I need the frame that holds a stepper, its lead screw's bearings and a limit board in line, for a stage axis with 50 mm of travel. Datum: the screw's axis, mid-travel.

The motor has a 28 mm square face, a 22 mm pilot 2 mm high and M2.5 screws on a 23 mm square, standing 6.5 mm out. A 10 mm coupling lies 2.6 to 12.8 mm from that face; its set screw, 4.05 mm from the face, is tightened from above. The bearing pair is 9 mm across and 5 mm wide. A 28 mm square cap presses it, with M3 screws at (y, z) = (±10.2, 10.2) and (0, −8).

The nut is 7 mm long and reaches 5.5 mm below the axis. The board is 26 x 57 x 1 mm, held by M2 screws from above at (x, y) = (±24.3, 0). The frame stands in a slot 28.3 mm wide, on a floor 14 mm below the axis, held by M3 screws from below at (x, y) = (−32.3, 7) and (31.8, −7). A plate passes 14.5 mm above the axis. Stall thrust is 158 N. 300 a year.

Two end walls on a floor do the job, milled from 28 mm square 6061 aluminium, 76.6 mm long.

The opening is 57.6 mm: travel plus nut, plus 0.3 mm at each end, so the walls are the hard stops. The motor wall is 13 mm thick and swallows the whole coupling in a 12 mm bore; a 2.2 mm hole from above reaches the set screw. A 22.05 mm bore centres the motor.

The bearing seat is 4.96 mm deep, so the outer rings stand 0.04 mm proud and the cap clamps them. Behind them a 7.5 mm hole leaves a lip for the outer ring alone. Pilot and seat are cut from opposite ends; the coupling takes up their offset.

The floor is 4 mm thick, enough thread for the board's M2 screws. If the nut stalls on the motor wall, 158 N acts 12 mm above the floor's middle: 158 x 12 / (26 x 4² / 6) = 27 MPa in bending, far below yield.

The part in CadQuery (millimetres):

```python
"""Drive frame 50."""

import math
import cadquery as cq

PITCH = {2: 0.4, 2.5: 0.45, 3: 0.5, 4: 0.7, 5: 0.8, 6: 1.0, 8: 1.25}
CARBIDE_POINT = 140
NEMA_FACE = 28
NEMA_PILOT = 22
NEMA_HOLES = 23
STAGE_TRAVEL = 50
HALF = NEMA_FACE / 2
MOTOR_WALL = 13
BEARING_WALL = 6
FRAME_FLOOR = 4
PILOT_DEPTH = 2.1
NUT_L = 7
OVERTRAVEL = 0.3
COUPLING_D = 10
HUB_L = 2.9
COUPLING_AT = 2.6
BEARING_OD = 9
BEARING_W = 2.5
NIP = 0.04  # the outer rings stand this far out of their seat: the cap lands on the frame, and presses them with 270 N
CAP_SCREWS = [(-10.2, 10.2), (10.2, 10.2), (0, -8)]


def window(travel):
    """Half the room between a drive's two walls."""
    return (travel + NUT_L) / 2 + OVERTRAVEL


def frame_screws(travel):
    return [(-window(travel) - 3.5, 7), (window(travel) + BEARING_WALL / 2, -7)]


def board_screws(travel):
    return [(s * (window(travel) - 4.5), 0) for s in (-1, 1)]


def tapped(plane, origin, spots, d, depth):
    """Cutters for blind tapped holes that run along the plane's normal, each with its core drilled on below the thread."""
    pitch = PITCH[d]
    core = round((d - pitch) * 20) / 20
    end = depth + 2 * pitch
    tip = core / 2 / math.tan(math.radians(CARBIDE_POINT / 2))
    cutter = (
        cq.Workplane("XZ")
        .polyline([(0, 0), (d / 2, 0), (d / 2, depth), (core / 2, depth), (core / 2, end), (0, end + tip)])
        .close()
        .revolve(360, (0, 0), (0, 1))
        .val()
    )
    return cq.Workplane(plane, origin=origin).pushPoints(spots).eachpoint(lambda loc: cutter.moved(loc), True)


travel = STAGE_TRAVEL

# Holds motor, bearings and limit board in line; its two walls are the nut's hard stops
w = window(travel)
rear, front, seat = -w - MOTOR_WALL, w + BEARING_WALL, 2 * BEARING_W - NIP
motor_holes = [(y * NEMA_HOLES / 2, z * NEMA_HOLES / 2) for y in (-1, 1) for z in (-1, 1)]

frame = (
    cq.Workplane("XY")
    .box(front - rear, NEMA_FACE, NEMA_FACE)
    .translate(((rear + front) / 2, 0, 0))
    .cut(cq.Workplane("XY", origin=(0, 0, FRAME_FLOOR - HALF)).rect(2 * w, NEMA_FACE).extrude(NEMA_FACE - FRAME_FLOOR))
)

# Motor wall
frame = (
    frame
    .cut(cq.Workplane("YZ", origin=(rear, 0, 0)).circle((NEMA_PILOT + 0.05) / 2).extrude(PILOT_DEPTH))  # NEMA 11 pilot
    .cut(cq.Workplane("YZ", origin=(rear, 0, 0)).circle((COUPLING_D + 2) / 2).extrude(MOTOR_WALL))
    .cut(tapped("YZ", (rear, 0, 0), motor_holes, 2.5, 7.3))
)

# Bearing wall
frame = (
    frame
    .cut(cq.Workplane("YZ", origin=(front, 0, 0)).circle(BEARING_OD / 2).extrude(-seat))
    .faces(">X").edges("%CIRCLE").chamfer(0.3)
    .cut(cq.Workplane("YZ", origin=(w, 0, 0)).circle(7.5 / 2).extrude(BEARING_WALL))
    .cut(cq.Workplane("YZ", origin=(w, 0, 0)).pushPoints(CAP_SCREWS).circle(3 / 2).extrude(BEARING_WALL))
)

# Upright holes
frame = (
    frame
    .cut(
        cq.Workplane("XY", origin=(rear + COUPLING_AT + HUB_L / 2, 0, HALF)).circle(2.2 / 2).extrude(-(HALF - 5.5))
    )  # to the set screw on the motor's shaft
    .cut(cq.Workplane("XY", origin=(0, 0, -HALF)).pushPoints(board_screws(travel)).circle(2 / 2).extrude(FRAME_FLOOR))
    .cut(tapped("XY", (0, 0, -HALF), frame_screws(travel), 3, 6))
)

result = frame
```
